In a micro servo this compound gear drives the output gear. It turns on a fixed 1 mm steel pin. Sizes are in mm; heights are from its underside.
- Driving pinion: 9 teeth, module 0.35, shift +0.05, 3.9 over the tips, 5.2 away, from -0.15 to 1.85.
- Output gear, on that same axis: 18 teeth, module 0.4, shift -0.15, 7.8 over the tips, from 1.9 to 5.1.
- Pressure angle: 25° for both.
- The gear beneath ends at -0.05, and the roof is at 5.15.
- A fixed boss stands 4.03 from the pin's axis, on the side away from the output.
- Stall load: 20 mN m from the driving pinion's shaft, 42 mN m on this gear; about 205 rpm running free.
- It is greased, and must survive stalls.
- Yearly need: 200,000.

At stall the output mesh puts 42 / 1.6 = 26 N on the pitch line, 29 N along the tooth's normal. That is the gear's hardest duty, so the pinion gets all the height there is. It is 3.35 high, with 3.2 in mesh. Force over face and module comes to 23 MPa. I estimate 65 MPa in the fillet, where acetal yields near 70.

The pinion has eight teeth, and 0.7 of plastic remains between their roots and the bore, backed by the steel pin. The wheel has 21 teeth and is 1.75 thick. It fills the space under the output gear and leaves 0.15 between them. At 7.8 across, it clears the boss by 0.13.

Acetal is strong and slippery enough to run on the pin without a bush, with 0.04 of play. It is moulded with teeth and bore in the same half of the tool. The gate sits in a countersink at the wheel's end of the bore.

CAD program (CadQuery, mm):

```python
"""Fourth gear."""

from math import acos, cos, degrees, hypot, pi, radians, sin, tan
import cadquery as cq

RUN = 0.04
ENTRY = 0.3  # lead-in of bores: its width a side


class Stage:
    def __init__(self, module, pinion, wheel, centres, heading, shift, pinion_d, wheel_d):
        self.module = module
        self.pinion, self.wheel = pinion, wheel
        self.centres = centres
        self.heading = heading  # from pinion to wheel
        self.shift = shift  # the pinion's
        self.pinion_d, self.wheel_d = pinion_d, wheel_d  # over the tips


STAGES = [
    Stage(0.2, 9, 31, 4, 180, 0.4, 2.3, 6.5),
    Stage(0.2, 10, 40, 5, 180, 0.35, 2.5, 8.3),
    Stage(0.25, 11, 31, 5.2, 180, 0.1, 3.3, 8.05),
    Stage(0.35, 9, 21, 5.2, 0, 0.05, 3.9, 7.8),
    Stage(0.4, 8, 18, 5.2, 180, 0.15, 4.1, 7.8),
]
PRESSURE_ANGLE, BACKLASH, ROOT_GAP = 25, 0.04, 0.2  # gap and shift are in modules
LONG_PIN_D = 1


def polar(r, angle):
    return r * cos(radians(angle)), r * sin(radians(angle))


def involute(angle):
    return tan(angle) - angle


def flank_foot(base_r, root_r, gap_half):
    """The radius at which one full round through the root meets both flanks of a gap without a corner; the base circle at the least."""
    angles = (radians(k / 20) for k in range(1200))
    angle = next(a for a in angles if base_r * (1 / cos(a) - involute(a) - gap_half) >= root_r)
    return base_r * hypot(1, max(angle - gap_half, 0))


def teeth_outline(stage, teeth, shift, tip_d, mate_d, first, z):
    """Involute teeth with round roots at level z; the first tooth points at the angle first."""
    alpha, pitch_r, gap = radians(PRESSURE_ANGLE), stage.module * teeth / 2, ROOT_GAP * stage.module
    base_r, tip_r, root_r = pitch_r * cos(alpha), tip_d / 2, stage.centres - mate_d / 2 - gap
    thickness = stage.module * (pi / 2 + 2 * shift * tan(alpha)) - BACKLASH / 2
    base_half = thickness / (2 * pitch_r) + involute(alpha)
    foot_r = flank_foot(base_r, root_r, pi / teeth - base_half)
    radii = [foot_r + (tip_r - foot_r) * k for k in (0, 0.4, 1)]
    half = [degrees(base_half - involute(acos(base_r / r))) for r in radii]
    step = 360 / teeth
    outline = cq.Workplane("XY", origin=(0, 0, z)).moveTo(*polar(foot_r, first - half[0]))
    for k in range(teeth):
        at = first + k * step
        rising = [polar(r, at - h) for r, h in zip(radii, half)]
        falling = [polar(r, at + h) for r, h in zip(radii, half)]
        outline = (
            outline.threePointArc(rising[1], rising[2])
            .threePointArc(polar(tip_r, at), falling[2])
            .threePointArc(falling[1], falling[0])
            .threePointArc(polar(root_r, at + step / 2), polar(foot_r, at + step - half[0]))
        )
    return outline.close()


def pinion_outline(stage, z):
    """A tooth lies on the line of centres."""
    return teeth_outline(stage, stage.pinion, stage.shift, stage.pinion_d, stage.wheel_d, stage.heading, z)


def wheel_outline(stage, z):
    """A gap lies on the line of centres; the wheel's shift makes up the centre distance."""
    alpha, teeth = radians(PRESSURE_ANGLE), stage.pinion + stage.wheel
    working = acos(stage.module * teeth * cos(alpha) / (2 * stage.centres))
    shift = (involute(working) - involute(alpha)) * teeth / (2 * tan(alpha)) - stage.shift
    return teeth_outline(stage, stage.wheel, shift, stage.wheel_d, stage.pinion_d, stage.heading + 180 + 180 / stage.wheel, z)


def pinion_teeth(stage, z, height):
    """Teeth that rise from z, their free ends chamfered to slide into mesh."""
    end_r = stage.pinion_d / 2 - stage.module
    cone = cq.Solid.makeCone(end_r + 2 * height, end_r, height, pnt=cq.Vector(0, 0, z))
    return pinion_outline(stage, z).extrude(height).intersect(cq.Workplane(obj=cone))


stage = 3  # the one that drives its wheel
wheel_h, pinion_h = 1.75, 3.35

height, bore_d = wheel_h + pinion_h, LONG_PIN_D + RUN
result = (
    wheel_outline(STAGES[stage], 0)
    .extrude(wheel_h)
    .union(pinion_teeth(STAGES[stage + 1], wheel_h, pinion_h))
    .faces("<Z")
    .workplane(origin=(0, 0, 0))
    .cskHole(bore_d, bore_d + 2 * ENTRY, 90, height)
)
```
